The body of a right-angle milling head carries the output spindle and encloses a pair of bevel gears, each 50.6 mm across, in grease. Measured from the crossing of the two shaft axes, the bearing cups are 42 mm across with their inner faces 36.5 mm forward, and 40 mm across with theirs 32.75 mm to the rear. Covers with 47 mm spigots, 4 mm long, close both ends at 50 mm, each on four screws on a 55 mm circle, at 45° (M4 in front, M3 behind). A neck with a 52 mm spigot sits 30 mm above, held by six M6 screws on a 77 mm circle, at 0° and ±34° from the spindle line at each end. Two M6 grease fittings go in one side. The cutter's 1,000 N acts sideways 130 mm forward, with 40 Nm of drive. The body may be 65 mm wide and reach 35 mm below the axis. Coolant floods it; 1,000 are needed a year.

The body has to be narrow, yet the gears are wider than either bearing bore. So they enter from above, through a 52 mm well that also takes the neck's spigot.

I mill it from C45 bar to 58 × 60 × 100 mm, since 1,000 a year does not pay for a casting pattern. The ends are turned to 65 mm across the corners. Both bearing seats are ground in line and masked when the outside is plated.

The gear room is 53 mm across. That gives the gear 1.2 mm all round and leaves side walls of 2.5 mm, the thinnest long stretch of the body.

Two of the six neck screws stand right over the bearings. Their holes stop flat at 8 mm, leaving 1 mm of wall over the front cup and 2 mm over the rear one. The point of a common 118° drill, 1.5 mm long, would break through at the front. The other four holes miss the bearing bores and have 11.5 mm of thread.

CAD program (FreeCAD, mm):

```python
"""Housing."""

import FreeCAD as App
import Part
from FreeCAD import Vector
from math import cos, radians, sin, tan


class Bearing:
    def __init__(self, outside, width, cone, shoulder):
        self.outside = outside
        self.width = width
        self.cone = cone
        self.shoulder = shoulder


EDGE = 0.5  # usual chamfer
LEAD = 0.3
PITCH = {3: 0.5, 4: 0.7, 5: 0.8, 6: 1, 10: 1.5, 16: 2}  # ISO coarse threads
FRONT = Bearing(42, 12, 12, 37)  # 32905
REAR = Bearing(40, 13.25, 12, 35)  # 30203
SHIM_T = 1.5
SPIGOT_L = 4
GEAR_BACK = 32.5
SHIM_Z = GEAR_BACK + SHIM_T
WIDTH, HEIGHT, HALF_L, END_D, END_L, CORNER = 58, 60, 50, 65, 6.5, 3
HALF_W, HALF_H = WIDTH / 2, HEIGHT / 2
MOUTH_D, MOUTH_Z, FRONT_SEAT, REAR_SEAT = 47, HALF_L - SPIGOT_L - EDGE, 36.5, SHIM_Z + REAR.cone - REAR.width
GEAR_WELL_D, WELL_FLOOR = 52, 4  # both gears go in by the top
ROOM_D, ROOM_END_D, ROOM_FROM, ROOM_CONE, ROOM_TO = 53, 42, -9, 23, 28.5  # round the driven gear
COVER_PCD = 55
FRONT_M = 4
REAR_M = 3
COVER_TAP_DEEP = 8
COVER_HOLES = [(COVER_PCD / 2 * cos(radians(a)), COVER_PCD / 2 * sin(radians(a))) for a in (45, 135, 225, 315)]
FOOT_PCD = 77
FOOT_SPREAD = 34
FOOT_M = 6
FOOT_TAP_DEEP, SHORT_TAP_DEEP, SHORT_HOLE_DEEP = 11.5, 6.5, 8  # the two holes over the bearings end flat in the wall
FOOT_HOLES = [(FOOT_PCD / 2 * cos(radians(a + b)), FOOT_PCD / 2 * sin(radians(a + b)))
              for b in (0, FOOT_SPREAD, -FOOT_SPREAD) for a in (0, 180)]
NIPPLE_M = 6
PORT_DEEP = 16
NIPPLE_PORT, RELIEF_PORT = [Vector(x, HALF_W, z) for x, z in ((18, 19), (0, -18))]
DOWN = Vector(0, 0, -1)


def half_section(*points):
    """Half section of a turned piece from (diameter, z) corners."""
    corners = [Vector(d / 2, 0, z) for d, z in points]
    return Part.Face(Part.makePolygon(corners + corners[:1]))


def tapped(d, deep):
    """A blind tapped hole under z = 0, with the drilled room below its thread."""
    core, drilled = d - PITCH[d], deep + 2 * PITCH[d]
    section = half_section((0, 0), (d, 0), (d, -deep), (core, -deep), (core, -drilled),
                           (0, -drilled - core / 2 * tan(radians(20))))
    return section.revolve(Vector(0, 0, 0), Vector(0, 0, 1), 360)


def housing_bore(side, bearing, seat):
    """Outline of one end's bore, from the cover's mouth to the bearing's shoulder."""
    return [(d, side * x) for d, x in (
        (MOUTH_D + 2 * EDGE, HALF_L), (MOUTH_D, HALF_L - EDGE), (MOUTH_D, MOUTH_Z), (bearing.outside + 2 * LEAD, MOUTH_Z),
        (bearing.outside, MOUTH_Z - LEAD), (bearing.outside, seat), (bearing.shoulder, seat))]


cone, corner_d = HALF_L - END_L, 1.5 * WIDTH
foot = cone - (corner_d - END_D) / 2

section = [Vector(-HALF_L, y, z) for y, z in (
    (-HALF_W, HALF_H), (-HALF_W, -HALF_H + CORNER), (-HALF_W + CORNER, -HALF_H),
    (HALF_W - CORNER, -HALF_H), (HALF_W, -HALF_H + CORNER), (HALF_W, HALF_H))]
block = Part.Face(Part.makePolygon(section + section[:1])).extrude(Vector(2 * HALF_L, 0, 0))
turned = half_section(
    (END_D, -HALF_L), (END_D, -cone), (corner_d, -foot), (corner_d, foot), (END_D, cone), (END_D, HALF_L),
    *housing_bore(1, REAR, REAR_SEAT), (REAR.shoulder, ROOM_TO), (ROOM_END_D, ROOM_TO), (ROOM_D, ROOM_CONE), (ROOM_D, ROOM_FROM),
    (FRONT.shoulder, ROOM_FROM), *housing_bore(-1, FRONT, FRONT_SEAT)[::-1])
turned = turned.rotated(Vector(0, 0, 0), Vector(0, 1, 0), 90).revolve(Vector(0, 0, 0), Vector(1, 0, 0), 360)
housing = block.common(turned)

top = Vector(0, 0, HALF_H)
well = Part.makeCylinder(GEAR_WELL_D / 2, HALF_H - WELL_FLOOR, top, DOWN)
well = well.fuse(Part.makeCone(GEAR_WELL_D / 2 + EDGE, GEAR_WELL_D / 2, EDGE, top, DOWN))
housing = housing.cut(well)

holes = []
for x, y in FOOT_HOLES[:2]:
    place = Vector(x, y, HALF_H)
    drilled = Part.makeCylinder((FOOT_M - PITCH[FOOT_M]) / 2, SHORT_HOLE_DEEP, place, DOWN)
    holes.append(drilled.fuse(Part.makeCylinder(FOOT_M / 2, SHORT_TAP_DEEP, place, DOWN)))
for x, y in FOOT_HOLES[2:]:
    holes.append(tapped(FOOT_M, FOOT_TAP_DEEP).translated(Vector(x, y, HALF_H)))
for angle, d in ((-90, FRONT_M), (90, REAR_M)):
    for x, y in COVER_HOLES:
        hole = tapped(d, COVER_TAP_DEEP).translated(Vector(x, y, HALF_L))
        holes.append(hole.rotated(Vector(0, 0, 0), Vector(0, 1, 0), angle))
for port in (NIPPLE_PORT, RELIEF_PORT):
    holes.append(Part.makeCylinder(NIPPLE_M / 2, PORT_DEEP, port, Vector(0, -1, 0)))

result = housing.cut(holes).removeSplitter()
Part.show(result)
```
